Where the cable enters the grip of a surgical hand tool, this part holds it, seals it and carries its strain relief. Datum: the grip's foot face F, looking up into the bore.

- Grip's bore: 16 mm for 4.5 mm above F, then M15 × 1 for 6.5 mm. A sensor holder starts 10.6 mm above F, and this part's end must keep it from dropping.
- Cable: 7 mm jacket, its end potted in a plastic ferrule 18 mm long and 9.97 mm across. The ferrule has a waist of 9.2 mm, from 1.5 to 5.5 mm above its lower end, where it may be gripped, and an O-ring of its own above that.
- A silicone strain relief, 18 mm across at its top, stretches over the lower end.
- A hard tug on the cable must end here and not at the wires.
- Washing and steam must not get in, along the bore or the jacket.
- 600 a year.

A tug should run from ferrule to metal to grip, so the hub is one turned piece of stainless 303, screwed into the grip by its M15 × 1 thread. An 8 mm thick flange, 18 mm across, seats on F and matches the strain relief. The hub ends 10.5 mm above F, 0.1 mm short of the sensor holder.

A socket 10 mm across and 18 mm deep takes the ferrule. Four radial M3 holes in the flange meet the middle of its waist, so the screws hold by shape and not only by friction.

There are two seals. A groove of 14.4 mm diameter in the 15.98 mm pilot leaves 0.8 mm for a 1 mm O-ring, a squeeze of 20%. A gland of 8.6 mm inside does the same on the 7 mm jacket. The screw holes lie below the ferrule's own O-ring but above the jacket's. Water let in by them would get round the jacket's O-ring and leave only the potting to stop it, so the four screws are set in steam-proof thread locker, which fills their threads.

Below the flange, an 11.5 mm neck ends in a barb that flares to 13 mm. The silicone snaps over it and needs no glue.

The part in FreeCAD (millimetres):

```python
"""Cable hub. It lies along X, which points up into the grip: x = 0 is its lower end, and the grip's foot face F is at x = 17.

HUB_UP and HUB_SCREW_UP are heights above F."""

import math
import FreeCAD as App
import Part
from FreeCAD import Vector

SLIP = 0.02
EDGE = 0.3  # lead-in chamfer
GROOVE_WIDTH = 1.5
HUB_UP, HUB_D, HUB_SCREW_UP, HUB_SCREW = -17, 18, -4, (3, 4)
HUB_OUTSIDE = dict(barb=(3, 11, 13), neck=(6, 11.5), flange=(8, HUB_D), pilot=(1.2, 16 - SLIP), groove=(GROOVE_WIDTH, 14.4), land=(1.3, 16 - SLIP), relief=(2, 13.5), thread=(4.5, 15))
HUB_INSIDE = dict(jacket=(8.2, 7.4), gland=(1.3, 8.6), socket=(18, 10))  # an O-ring in the gland seals on the jacket


def length_of(steps):
    return sum(step[0] for step in steps.values())


def span(steps, name):
    """Where the named step begins and ends."""
    start = length_of(dict(list(steps.items())[:list(steps).index(name)]))
    return start, start + steps[name][0]


def corners(steps):
    """The (station, radius) corners of a row of steps."""
    points = [p for name, step in steps.items() for p in zip(span(steps, name), (step[1] / 2, step[-1] / 2))]
    return [p for p, before in zip(points, [None, *points]) if before is None or math.dist(p, before) > 1e-6]


def lead_in(points, side, near, far):
    """The corners with a chamfer at each end; side is 1 on a shaft and -1 in a bore."""
    (x0, r0), (x1, r1) = points[0], points[-1]
    front = [(x0, r0 - side * near), (x0 + near, r0)] if near and points[1][1] == r0 and points[1][0] - x0 > 1.5 * near else [points[0]]
    rear = [(x1 - far, r1), (x1, r1 - side * far)] if far and points[-2][1] == r1 and x1 - points[-2][0] > 1.5 * far else [points[-1]]
    return front + points[1:-1] + rear


def edge_of(outside, inside):
    """The chamfer that the thinner end wall has room for."""
    wall = min(corners(outside)[k][1] - corners(inside)[k][1] for k in (0, -1))
    return EDGE if wall > 1.1 else 0.15 if wall > 0.65 else 0


def half_section(outside, inside):
    """The half section of a round piece along X."""
    edge = edge_of(outside, inside)
    bore = lead_in(corners(inside), -1, edge, edge)
    points = [Vector(x, r, 0) for x, r in lead_in(corners(outside), 1, edge, edge) + bore[::-1]]
    return Part.Face(Part.makePolygon(points + points[:1]))


def plain(at, along, d, depth):
    return Part.makeCylinder(d / 2, depth, at, along)


hub = half_section(HUB_OUTSIDE, HUB_INSIDE).revolve(Vector(0, 0, 0), Vector(1, 0, 0), 360)
for k in range(4):
    along = App.Rotation(Vector(1, 0, 0), 90 * k).multVec(Vector(0, 0, 1))
    hub = hub.cut(plain(Vector(HUB_SCREW_UP - HUB_UP, 0, 0), along, HUB_SCREW[0], HUB_D))

result = hub
Part.show(result)
```
